Requirements for the cover at the shaft end of a reversible gear pump that stands in oil. Places are (x, y) in mm from midway between the gears.
- The 8 mm drive shaft passes out at (0, −7.5). The idler's shaft ends at (0, 7.5), and its leakage must escape to the bath.
- The pump draws make-up oil from the bath through this cover. In the body at (±20, 0) stand two light springs, each with a 6 mm steel ball that must close its inlet here. Dirt over 100 microns stays out.
- Either half of the pump reaches 7.5 MPa. The halves, the shafts and the bath must be sealed from one another.
- Four M5 cap screws at (±16, ±17.5) hold the whole pump together. Two 4 mm dowels at (−8, ±23.5) stand 5 mm out of the body.
- A wall lies 13 mm behind the body's face, and oil must flow in between. Room across: 60 mm.
- 300 a year.

Unlike a backed plate, this cover holds the pressure by itself. A sealed half of the pump covers less than 660 mm², so the oil lifts with under 5 kN, at most 2.5 kN on each of the two nearest screws. That calls for a strong aluminium, 7075, as a turned disc 58 mm across.

At 10 mm thick it leaves 3 mm for oil in front of the wall. The screw heads must not use up that gap, so they sink 5.5 mm and leave 4.5 mm of metal under them.

Each inlet is a 4 mm hole whose inner rim seats the ball. Behind it a 14 mm bore, 3 mm deep, takes a pressed-in strainer with far more area than the hole. The shaft passes with 0.25 mm of room all round, and a 2 mm hole drains the idler.

On the pump side a milled groove, 2 mm wide and 1.55 deep, holds one shaped seal round inlets and shafts. The dowel holes are blind, 5.5 mm deep.

The part in OpenSCAD (millimetres):

```openscad
/* Drive cover. */

$fn = 96;
eps = 0.01;

lead_in = 0.4;
drill_point = 118;

gear_module = 1.5;
teeth = 10;
centres = gear_module * teeth;
pump_d = 58;
plate_len = 10;
plate_chamfer = 0.5;
journal_d = 8;
pump_y = centres / 2;  // the drive gear lies this far below the origin, the idler as far above it
gear_places = [[0, -pump_y], [0, pump_y]];
pump_screws = mirrored(16, 17.5);
pump_screw_sink = 5.5;
pump_pins = [[-8, 23.5], [-8, -23.5]];
pump_pin_d = 4;
inlet_places = [[-20, 0], [20, 0]];
inlet_d = 4;
strainer_d = 14;
strainer_len = 3;
track_tips = [30, 22];  // centre lines of the shaped seal
track_radii = [6, 11.5];
track_inner = 12;
seal_groove = 2;
seal_groove_depth = 1.55;

function mirrored(x, y) = [[x, y], [-x, y], [-x, -y], [x, -y]];

// Centres of the end and top radii of the seal's loop
track_side = norm(track_tips);
end_x = track_tips[0] - track_radii[0] * track_side / track_tips[1];
top_y = track_tips[1] - track_radii[1] * track_side / track_tips[0];

// Hole tools run from their mouth down -Z.
module drill(d, depth) {
    point = d / 2 / tan(drill_point / 2);
    rotate_extrude()
        polygon([[0, -depth - point], [d / 2, -depth], [d / 2, eps], [0, eps]]);
}

module flat(d, depth) {
    translate([0, 0, -depth])
        cylinder(d = d, h = depth + eps);
}

module countersink(d) {
    r = d / 2 + lead_in;
    translate([0, 0, -r])
        cylinder(r1 = 0, r2 = r + eps, h = r + eps);
}

module reamed(d, depth) {
    drill(d - 0.2, depth + 1);
    flat(d, depth);
}

module on_rear(places) {
    for (p = places)
        translate([p[0], p[1], plate_len])
            children();
}

module on_front(places) {
    for (p = places)
        translate([p[0], p[1], 0])
            mirror([0, 0, 1])
                children();
}

module plate() {
    r = pump_d / 2;
    c = plate_chamfer;
    rotate_extrude($fn = 192)
        polygon([[0, 0], [r - c, 0], [r, c], [r, plate_len - c], [r - c, plate_len], [0, plate_len]]);
}

module track_loop(grow) {
    hull() {
        for (s = [-1, 1]) {
            translate([s * end_x, 0])
                circle(r = track_radii[0] + grow);
            translate([0, s * top_y])
                circle(r = track_radii[1] + grow);
        }
    }
}

module journal_loop(d) {
    hull()
        for (p = gear_places)
            translate(p)
                circle(d = d);
}

// The pump's shaped seal: a loop round the oil ways, one round the journals, and two bars that part the pump's halves.
module seal_track(width) {
    difference() {
        union() {
            difference() {
                track_loop(width / 2);
                track_loop(-width / 2);
            }
            square([width, 2 * (top_y + track_radii[1])], center = true);
            journal_loop(track_inner + width);
        }
        journal_loop(track_inner - width);
    }
}

difference() {
    plate();

    translate([0, 0, -eps])
        linear_extrude(seal_groove_depth + eps)
            seal_track(seal_groove);

    // Inlets
    on_rear(inlet_places) {
        flat(strainer_d, strainer_len);
        drill(inlet_d, plate_len + 1);
    }

    // Screw holes
    on_rear(pump_screws) {
        flat(9, pump_screw_sink);
        drill(5.5, plate_len + 1);
    }

    // Dowel holes
    on_front(pump_pins) {
        reamed(pump_pin_d, 5.5);
        countersink(pump_pin_d);
    }

    // Shaft hole
    on_rear([gear_places[0]])
        drill(journal_d + 0.5, plate_len + 1);

    // Journal drain
    on_rear([gear_places[1]])
        drill(2, plate_len + 1);
}
```
